Design the lengthwise member that stiffens the pod's belly and carries the floors above it. There's one each side at y ±100, so 80 a year.

x runs aft from the nose, z up from the chine. It lies between the back of a frame at x 1162 and the firewall at x 2628. The belly's inside is at z -106 at x 1200, -101 at 1550, -106 at 1900 and -117 at the firewall. The bay floor's underside is at z -59 as far as x 1546, the tank floor's at z -76 from x 1855 to 2331. Frames at x 1548, 1697, 1853 and 2333 drop over it, with slots that end at z -72. Two 25 mm tank straps cross its top at x 1988 and 2228.

The camera turret loads the bay floor at x 1221 and 1431, 186 N on each keelson at each place at 3.8 g. The full tank loads the tank floor from x 1928 to 2288, 425 N on each keelson at 3.8 g. Fuel may drip on it.

The gap between belly and floors is 30 to 48 mm high and changes all along, so a flat web on edge, cut to both lines, fills it. Laser-cut 6 mm plywood gives enough edge to glue skin and floors to, and fuel-proof varnish protects it.

The lower edge follows the belly. The upper edge has three levels: z -59 under the bay floor, -72 where the first three frames' slots come down, and -76 from the tank floor to the firewall. Each leaves a thin bond line, but the slot of the frame at x 2333 ends 4 mm above the edge, and is glued at its sides only.

Under the bay, the turret bends it most at x 1431: about 18.6 N m between the frames. There it is 41 mm high, less a 20 mm hole, with a modulus of 1,500 mm³, so it sees 12 MPa.

That low stress allows 20 mm lightening holes, nine under the bay and seven behind the tank. The shallow stretch between stays solid. Two notches, 27 × 2 mm, let the tank straps pass under the floor.

The full tank bends it harder than the turret: 425 N, spread over 360 mm between frames 480 mm apart, makes about 32 N m near x 2097. There it is 33 mm high, with a modulus of 1,090 mm³, and alone it would see 29 MPa, about all that birch plywood takes in compression. The tank floor, glued on top, adds a strip 47 × 4 mm. That raises the modulus at the lower edge to 2,020 mm³, so it sees 16 MPa in tension, where birch plywood takes over 30. The keelson needs that bond to carry the tank.

The part in build123d (millimetres):

```python
"""Keelson. The pod's lower chord: bonded along the belly, and under both floors. Drawn about y 0; the two stand at y 100 and -100."""

import math
from functools import cache
from build123d import *

SKIN = 1.0
GLUE = 0.08
SEAM = 1.0
THIN_PLY, PLY, THICK_PLY = 4, 6, 12
POD = Location((0, 0, 549), (0, -1.5, 0))
DECK_ROWS = [(10, 7, 8, 0, 0.05, 2), (40, 34, 40, 0, 0.15, 2), (77, 62, 77, 0, 0.2, 2), (150, 110, 134, 0, 0.22, 2), (257, 166, 205, 0, 0.22, 2), (374, 214, 264, 0, 0.22, 2),
             (490, 248, 304, 0, 0.22, 2), (607, 268, 331, 0.02, 0.22, 2), (720, 274, 342, 0.05, 0.22, 2), (850, 272, 340, 0.12, 0.21, 2.05), (1020, 260, 326, 0.25, 0.19, 2.1),
             (1200, 244, 307, 0.42, 0.16, 2.2), (1380, 230, 294, 0.6, 0.13, 2.3), (1550, 222, 289, 0.68, 0.12, 2.4), (1700, 222, 289, 0.68, 0.12, 2.4),
             (1860, 222, 272, 0.68, 0.12, 2.4), (2250, 216, 240, 0.68, 0.12, 2.4), (2640, 200, 190, 0.68, 0.12, 2.4)]
BELLY_ROWS = [(10, 6, 0, 0.1, 2), (40, 20, 0.05, 0.5, 2), (77, 36, 0.1, 0.6, 2), (150, 60, 0.15, 0.7, 2.1), (257, 88, 0.2, 0.7, 2.3), (374, 107, 0.25, 0.7, 2.5), (490, 118, 0.3, 0.7, 2.7),
              (720, 126, 0.35, 0.7, 3), (1020, 117, 0.45, 0.65, 3.3), (1200, 108, 0.5, 0.6, 3.6), (1450, 102, 0.55, 0.55, 4), (1900, 108, 0.55, 0.5, 4), (2640, 120, 0.55, 0.4, 4)]
POD_END = DECK_ROWS[-1][0]
DECK_SPLITS, BELLY_SPLIT = (830, 1700), 1548  # butt joints on frames, so that the skins fit the machines
SADDLE_GAP = 2.5
SADDLE_SHOULDER = 24
SADDLE_FULLNESS = 6
BAY_FRAME_XS = (DECK_SPLITS[0], 1160)
BAY_END_X = BELLY_SPLIT
TANK_FRAME_XS = (1853, 2333)
FLOOR_Z = -53
KEELSON_Y, KEELSON_TOP = 100, -72
TANK_SIZE = (430, 330, 224)
TANK_Z = 44
TANK_PAD = 4
TANK_X, TANK_STRAP_XS, STRAP_WIDE = 2108, (-120, 120), 25
SPAN = 6050
WING = Location((1725, 0, 840), (0, 2.5, 0))
ROOT_CHORD, KINK_CHORD, THICKNESS, CAMBER = 750, 510, 0.125, 13
CENTRE_HALF = 885
PANEL_LENGTH = 1864
HINGE_SHARE = 0.75  # this line of the wing is straight
HINGE_X = HINGE_SHARE * ROOT_CHORD
TIP_LENGTH = SPAN / 2 - CENTRE_HALF - SEAM - PANEL_LENGTH
TIP_ROWS = [(0, HINGE_X - HINGE_SHARE * KINK_CHORD, HINGE_X + (1 - HINGE_SHARE) * KINK_CHORD, 1), (90, 250, 640, 0.72), (160, 308, 585, 0.48), (225, 368, 515, 0.23), (TIP_LENGTH, 422, 450, 0.012)]


def along(rows, x):
    """The values of a table at x, on curves that pass through its rows and never overshoot them."""
    k = max(0, min(len(rows) - 2, sum(row[0] <= x for row in rows) - 1))

    def rate(i, c):
        return (rows[i + 1][c] - rows[i][c]) / (rows[i + 1][0] - rows[i][0])

    def slope(i, c):
        if i in (0, len(rows) - 1):
            return rate(min(i, len(rows) - 2), c)
        p, q = rate(i - 1, c), rate(i, c)
        return 2 * p * q / (p + q) if p * q > 0 else 0

    h = rows[k + 1][0] - rows[k][0]
    t = (x - rows[k][0]) / h
    return [(1 + 2 * t) * (1 - t) ** 2 * rows[k][c] + t * (1 - t) ** 2 * h * slope(k, c) + t * t * (3 - 2 * t) * rows[k + 1][c] + t * t * (t - 1) * h * slope(k + 1, c) for c in range(1, len(rows[0]))]


def steps(a, b, count):
    return [a + (b - a) * k / count for k in range(count + 1)]


def between(a, b, t):
    return a + (b - a) * t


def spaced(points, count):
    """Points at even steps along a fine line, closer where it turns."""
    ways = [math.atan2(b[1] - a[1], b[0] - a[0]) for a, b in zip(points, points[1:])]
    lengths = [math.dist(a, b) for a, b in zip(points, points[1:])]
    total, run = sum(lengths), [0]
    for k, length in enumerate(lengths):
        run.append(run[-1] + length / total + 0.2 * abs(math.remainder(ways[k] - ways[max(k - 1, 0)], math.tau)))
    out, k = [], 0
    for s in steps(0, run[-1], count):
        while k < len(lengths) - 1 and run[k + 1] < s:
            k += 1
        t = (s - run[k]) / (run[k + 1] - run[k])
        out.append((between(points[k][0], points[k + 1][0], t), between(points[k][1], points[k + 1][1], t)))
    return out


def normals(points):
    """Unit normals to the left of a line of points."""
    out = []
    for k, p in enumerate(points):
        a, b = points[max(k - 1, 0)], points[min(k + 1, len(points) - 1)]
        before, after = math.dist(a, p) or 1, math.dist(p, b) or 1
        du, dv = (p[0] - a[0]) / before + (b[0] - p[0]) / after, (p[1] - a[1]) / before + (b[1] - p[1]) / after
        out.append((-dv / math.hypot(du, dv), du / math.hypot(du, dv)))
    return out


def spline(points):
    return Edge.make_spline([Vector(p) for p in points], parameters=list(range(len(points))))


def loop(*runs):
    """A closed wire: each run of three points or more is a spline, and straight lines join the runs."""
    edges = []
    for run, following in zip(runs, runs[1:] + runs[:1]):
        if len(run) > 2:
            edges.append(spline(run))
        if (Vector(run[-1]) - Vector(following[0])).length > 1e-6:
            edges.append(Edge.make_line(run[-1], following[0]))
    return Wire(edges)


def spot(place, *point):
    return tuple(round(v, 4) for v in (place * Pos(*point)).position)


def plate(outline, thick, plane=Plane.XZ):
    """A flat piece, centred on the plane of its outline."""
    with BuildPart() as piece:
        extrude(plane * outline, amount=thick / 2, dir=plane.z_dir, both=True)
    return piece.part


def saddle_height(x):
    """The rear deck's crown lies just under the wing."""
    line = [spot(POD.inverse() * WING, u, 0, -v) for u, v in foil(0, -1, SKIN)]
    rows = [(p[0], p[2] - SADDLE_GAP - SKIN) for p in line[6::3]]
    return along([(DECK_SPLITS[1] - 40, rows[0][1] + 8), *rows, (POD_END + 40, rows[-1][1] - 18)], x)[0]


@cache
def pod_quarter(x, part):
    """The inside of the "deck", "saddle" or "belly" from the right chine to the middle, as (y, height)."""
    half, high, straight, lean, full = along(DECK_ROWS, x)
    if part == "belly":
        high, straight, lean, full = along(BELLY_ROWS, x)
    elif part == "saddle":
        high = saddle_height(x)
        straight, full = 1 - SADDLE_SHOULDER / high, SADDLE_FULLNESS
    straight = max(straight, 0.001)
    side = [(half - lean * z, z) for z in steps(0, straight * high, 30)[:-1]]
    for t in steps(0, math.pi / 2, 200):
        radius = (math.cos(t) ** full + math.sin(t) ** full) ** (-1 / full)
        z = between(straight * high, high, radius * math.sin(t))
        side.append(((half - lean * z) * radius * math.cos(t), z))
    return spaced(side, 18)


def belly_z(x, y):
    """The inside of the belly."""
    return -along(pod_quarter(x, "belly")[::-1], abs(y))[0]


def cut_round(points, d):
    """Round holes in the sketch that is being drawn."""
    add([Face(Wire.make_circle(d / 2, Plane((*p, 0)))) for p in points], mode=Mode.SUBTRACT)


def cut_square(*boxes):
    """Square notches (u0, u1, v0, v1) in the sketch that is being drawn."""
    add([Face(Wire.make_polygon([(u0, v0), (u1, v0), (u1, v1), (u0, v1)])) for u0, u1, v0, v1 in boxes], mode=Mode.SUBTRACT)


def naca(f):
    """Half thickness of the four-digit section at the share f of its chord, for a thickness of 1."""
    return 5 * (0.2969 * math.sqrt(f) - 0.126 * f - 0.3516 * f ** 2 + 0.2843 * f ** 3 - 0.1036 * f ** 4)


def camber(f):
    return CAMBER * (1 - ((f - 0.4) / (0.4 if f < 0.4 else 0.6)) ** 2)


def wing_station(y):
    """Leading edge, chord and thickness at y along the outer panel; before it lies the straight centre wing, beyond it the tip."""
    if y > PANEL_LENGTH:
        nose, tail, share = along(TIP_ROWS, y - PANEL_LENGTH)
        return nose, tail - nose, share * THICKNESS * KINK_CHORD, share
    chord = between(ROOT_CHORD, KINK_CHORD, max(y, 0) / PANEL_LENGTH)
    return HINGE_X - HINGE_SHARE * chord, chord, THICKNESS * chord, 1


def wing_height(y, x, side):
    """z of the inside of the upper (1) or lower (-1) skin."""
    nose, chord, thick, share = wing_station(y)
    f = min(max((x - nose) / chord, 0), 1)
    return share * camber(f) + side * thick * naca(f)


def thickened(line, out, sweep=0.0):
    """A half section moved out by that much; its nose stays on the chord."""
    moved = [(p[0] + n[0] * out * math.hypot(1, sweep * n[0]), p[1] + n[1] * out) for p, n in zip(line, normals(line))]
    return [(line[0][0] - out * math.hypot(1, sweep), 0), *moved[1:-1], (line[-1][0], line[-1][1] + out / normals(line)[-1][1])]


def foil(y, side, out=0.0, end=None):
    """One side of the wing's section from the leading edge to end, as (x, distance from the chord)."""
    nose, chord = wing_station(y)[:2]
    xs = [between(nose, end or nose + chord, t * t * (2 - t) / 2 + t * t / 2) for t in steps(0, 1, 24)]
    sweep = (wing_station(y + 0.5)[0] - nose) / 0.5
    return thickened([(x, side * wing_height(y, x, side)) for x in xs], out, sweep)


x0, x1, step = BAY_FRAME_XS[1] + THIN_PLY / 2 + GLUE, POD_END - THICK_PLY - GLUE, BAY_END_X - THIN_PLY / 2 - 0.1
bay, tank, drop = FLOOR_Z - PLY - GLUE, TANK_Z - TANK_SIZE[2] / 2 - TANK_PAD - THIN_PLY - GLUE, TANK_FRAME_XS[0] + THIN_PLY / 2
bottom = [(x, belly_z(x, KEELSON_Y + PLY / 2) + GLUE) for x in steps(x0, x1, 30)]
top = [(x1, tank), (drop, tank), (drop, KEELSON_TOP), (step, KEELSON_TOP), (step, bay), (x0, bay)]
with BuildSketch() as keelson:
    add(Face(loop(bottom, *([p] for p in top))))
    cut_round([(x, (belly_z(x, KEELSON_Y) + top_z) / 2) for a, b, count, top_z in ((x0 + 30, step - 30, 8, bay), (TANK_FRAME_XS[1] + 35, x1 - 35, 6, tank)) for x in steps(a, b, count)], 20)
    cut_square(*((TANK_X + x - STRAP_WIDE / 2 - 1, TANK_X + x + STRAP_WIDE / 2 + 1, tank - 2, 0) for x in TANK_STRAP_XS))

result = plate(keelson.sketch, PLY)
```
